The upright inside a robot's camera mast. Heights run from the top of its foot plate, sideways distances from its centre.

- Foot plate at 0, head plate's underside at 625 mm.
- Load: 200 N aft, 671 mm up.
- The camera's pan drive hangs into the top, reaching 39 mm fore and aft and 44 mm sideways.
- Lamp housings on both sides hang on screws seated on faces 50 mm from the centre, and carry the mast's 2 kg cover. M4 threads 12 mm fore and aft of the centre, at heights 130, 335 and 559; 12 mm lead holes at 222 and 583.
- Back face: circuit board on M3 threads (±31.5, heights 414.5 and 469.5); door posts on M4 threads (±34, heights 392 and 492); 24 mm lead holes at 362 and 522.
- Leads run up the inside.
- Sheltered by a cover. 60 a year.

Two neighbours settle the section. The pan drive needs 44 mm from the centre inside, and the lamp housings want a face at 50 mm outside. A 100 mm square tube with 4 mm walls has its inner faces at 46 mm, so the drive clears by 2 mm.

Strength then comes free. The push makes 200 N × 0.671 m = 134 N m at the foot. The tube's modulus is about 45,000 mm³, so the stress is 3 MPa, and the tube itself bends by about 0.1 mm. A slimmer tube would be strong enough, but the drive wouldn't fit.

I saw it from stock 6061-T6 tube, 625 mm long, and drill and tap it in a jig. Flat walls give the screws and posts of the board, door and lamps a square seat. The 4 mm wall gives the M4 threads one diameter of depth, enough for lamps, the 2 kg cover and a door. Both plates are welded on, and the surface stays bare under its cover.

The model, in FreeCAD:

```python
"""Spine, in its place on the robot: z runs up from the ground, and the foot plate's top lies at z = 408. The tube's centre lies at x = 42, y = 0; +x points aft."""

import FreeCAD as App
import Part
from FreeCAD import Vector

TUB_TOP = 400
AXIS_BOARD = (72, 64)
BOARD_INSET = 4.5
MAST_X = 42
MAST_TOP = 1041
SPINE = 100
SPINE_WALL = 4
PLATE_T = 8
SPINE_WAY, SPINE_WAY_Z, PAN_BOARD_Z = 24, 930, 850
LOW_WAY = 2 * PAN_BOARD_Z - SPINE_WAY_Z
DOOR_BOLTS = (34, 50)
WELLS = {"Upper": ((68, 50, 4), 1003, (967,)), "Lower": ((38, 124, 12), 642, (538, 743))}  # window, its height, screw heights
WELL_BASE = 3
WELL_FLOAT = 3
WELL_GUIDE = (5, WELL_BASE + WELL_FLOAT, 4, 8)
ASTERN = Vector(1, 0, 0)
RIGHT = Vector(0, 1, 0)
BOTH = (-1, 1)


def corners(y, z):
    """Four places on the spine's aft face, around the pan board's centre."""
    return [Vector(MAST_X + SPINE / 2, a * y, PAN_BOARD_Z + b * z) for a in BOTH for b in BOTH]


def drill(places, out, d):
    """Cutters through the wall at places on its outer face; out points away from the tube."""
    return [Part.makeCylinder(d / 2, 3 * SPINE_WALL, p + out * SPINE_WALL, out * -1) for p in places]


def rounded_bar(size, radius):
    bar = Part.makeBox(size, size, SPINE_Z[1] - SPINE_Z[0], Vector(MAST_X - size / 2, -size / 2, SPINE_Z[0]))
    return bar.makeFillet(radius, [e for e in bar.Edges if e.BoundBox.ZLength > SPINE])


SPINE_Z = (TUB_TOP + PLATE_T, MAST_TOP - PLATE_T)
LAMP_WAY, LAMP_BUSH = Vector(0, 0, -12), 12
SPINE_WAYS = [Vector(MAST_X + SPINE / 2, 0, z) for z in (SPINE_WAY_Z, LOW_WAY)]
DOOR_FEET = corners(*DOOR_BOLTS)


def make_spine():
    spine = rounded_bar(SPINE, 2 * SPINE_WALL).cut(rounded_bar(SPINE - 2 * SPINE_WALL, SPINE_WALL))
    holes = []
    for s in BOTH:
        for window, height, screws in WELLS.values():
            threads = [Vector(MAST_X + a * 12, s * SPINE / 2, z) for z in screws for a in BOTH]
            holes += drill(threads, RIGHT * s, WELL_GUIDE[2])
            holes += drill([Vector(MAST_X, s * SPINE / 2, height) + LAMP_WAY], RIGHT * s, LAMP_BUSH)
    holes += drill(corners(AXIS_BOARD[0] / 2 - BOARD_INSET, AXIS_BOARD[1] / 2 - BOARD_INSET), ASTERN, 3)
    holes += drill(SPINE_WAYS, ASTERN, SPINE_WAY)
    holes += drill(DOOR_FEET, ASTERN, 4)
    return spine.cut(holes)


result = make_spine()
Part.show(result)
```
